Holds a marker lamp and a kerb sensor on the right front corner of a street vehicle, low down, where shoes and kerbs reach it.

Datum: a point on the corner's flat facet at ground height; s runs toward the flank, z up. Seen from outside, the flank is on the left.
- Lamp: 20 × 104 × 8 mm, centre s = 64, z = 260.
- Sensor: 22 × 24 × 6.5 mm, centre s = 72, z = 337.
- Both are glued in and look straight out. Their leads pass 8 mm holes in the skin at their centres.
- M4 button-head screws, 16 mm long, at (14, 268) and (81, 266). The first also holds the skin to the frame.
- A panel seam runs at s = −18, which must stay free.
- The facet is flat up to s = 93, where a 50 mm round leads into the flank. The wheel arch cuts the skin off at s = 81 up to z = 220; from there its edge curves out to s = 104 at z = 300.
- It should stand out no more than 10 mm.
- Rain, sun, grit. Painted to match the skin.
- 200 a year.

At 200 a year, in one hand only, a mould isn't worth making. Powder-printed PA12 needs no tool, is tough enough for kicks, and takes paint.

The pod is a 4 mm base, about 120 mm wide and 192 mm high, which covers both screws. It ends at s = −9, clear of the seam. On it stands a raised field to 8 mm whose edge slopes in by 3 mm, so a shoe slides off.

Toward the flank the base reaches past the flat skin. It hangs up to 16 mm over the edge of the wheel arch, and higher up its back stands off the round, by 3 mm at the upper corner. That gap is filled with sealant when the pod is fitted, or grit and toe caps would get behind it.

Lamp and sensor lie in pockets 0.3 mm larger on each side, for glue and print tolerance. The pockets' floors are 1.5 mm thick with an 8 mm hole for each lead. The sensor's face ends level with the pod; the lamp stands 1.5 mm proud, still within the 10 mm.

The screw heads sit on the 4 mm base, below the raised field. The one beside the lamp has a 9.5 mm recess, which leaves a wall of about 2 mm. The sensor sets the height of the upper corner nearest the seam: z = 338 on the base and 345 on the field, which gives the sensor's pocket a wall of at least 2.5 mm all round. With that corner 40 mm lower, the pocket would run out through the slanting upper edge. One corner of the sensor would then stand about 10 mm outside the raised field and 3 mm past the base itself, where a shoe can tear the sensor off.

CAD program (FreeCAD, mm):

```python
"""Right lamp pod, drawn as the left one and mirrored: x runs against the brief's s, y is the brief's z, and z points outward from the pod's back."""

import FreeCAD as App
import Part
from FreeCAD import Vector

POD = [(-9, 338), (-9, 226), (62, 180), (84, 182), (98, 226), (104, 300), (112, 376)]  # along the facet, z
POD_SWELL = [(20, 345), (20, 236), (66, 186), (82, 188), (93, 228), (99, 300), (103, 364)]  # the first corner is high enough to wall in the sensor
POD_LAMP, POD_EYE, POD_SCREWS = (64, 260, 20, 104), (72, 337, 22, 24), [(14, 268), (81, 266)]
Z = Vector(0, 0, 1)
CLEAR = {3: 3.4, 4: 4.5, 5: 5.5, 6: 6.6, 8: 9, 10: 11, 12: 13.5}


def rod(d, start, way, length):
    return Part.makeCylinder(d / 2, length, Vector(*start), way)


def drill(shape, d, starts, way, depth):
    """Holes from each start along a way."""
    for p in starts:
        shape = shape.cut(rod(d, p, way, depth))
    return shape


def outline(points, radius, z=0, by=0):
    """A polygon with round corners, its points counterclockwise, at height z and inset by a distance."""
    corners = [Vector(x, y, z) for x, y in points]
    arcs = []
    for i, p in enumerate(corners):
        u = (p - corners[i - 1]).normalize()
        v = (corners[(i + 1) % len(corners)] - p).normalize()
        out_u, out_v = u.cross(Z), v.cross(Z)
        r = radius if u.cross(v).z > 0 else -radius  # negative at a hollow corner
        center = p - (out_u + out_v) * (r / (1 + u.dot(v)))
        middle = (out_u + out_v).normalize()
        arcs.append([center + n * (r - by) for n in (out_u, middle, out_v)])
    edges = []
    for i, arc in enumerate(arcs):
        edges.append(Part.LineSegment(arcs[i - 1][2], arc[0]).toShape())
        edges.append(Part.Arc(*arc).toShape())
    return Part.Wire(edges)


def oblong(w, h, radius, x, y, z):
    return outline([(x - w / 2, y - h / 2), (x + w / 2, y - h / 2), (x + w / 2, y + h / 2), (x - w / 2, y + h / 2)], radius, z)


def make_left_lamp_pod():
    pod = Part.Face(outline(POD, 8)).extrude(Z * 4)
    swell = Part.makeLoft([outline(POD_SWELL, 10, z, by) for by, z in ((0, 4), (3, 8))], True, True)
    pod = pod.fuse(swell).removeSplitter()
    for s, z, w, h in (POD_LAMP, POD_EYE):
        pod = pod.cut(Part.Face(oblong(w + 0.6, h + 0.6, 4, s, z, 1.5)).extrude(Z * 8))
        pod = drill(pod, 8, [(s, z, 0)], Z, 2)
    pod = drill(pod, 9.5, [(*p, 4) for p in POD_SCREWS], Z, 5)
    pod = drill(pod, CLEAR[4], [(*p, 0) for p in POD_SCREWS], Z, 5)
    return pod


result = make_left_lamp_pod().mirror(Vector(0, 0, 0), Vector(1, 0, 0))
Part.show(result)
```
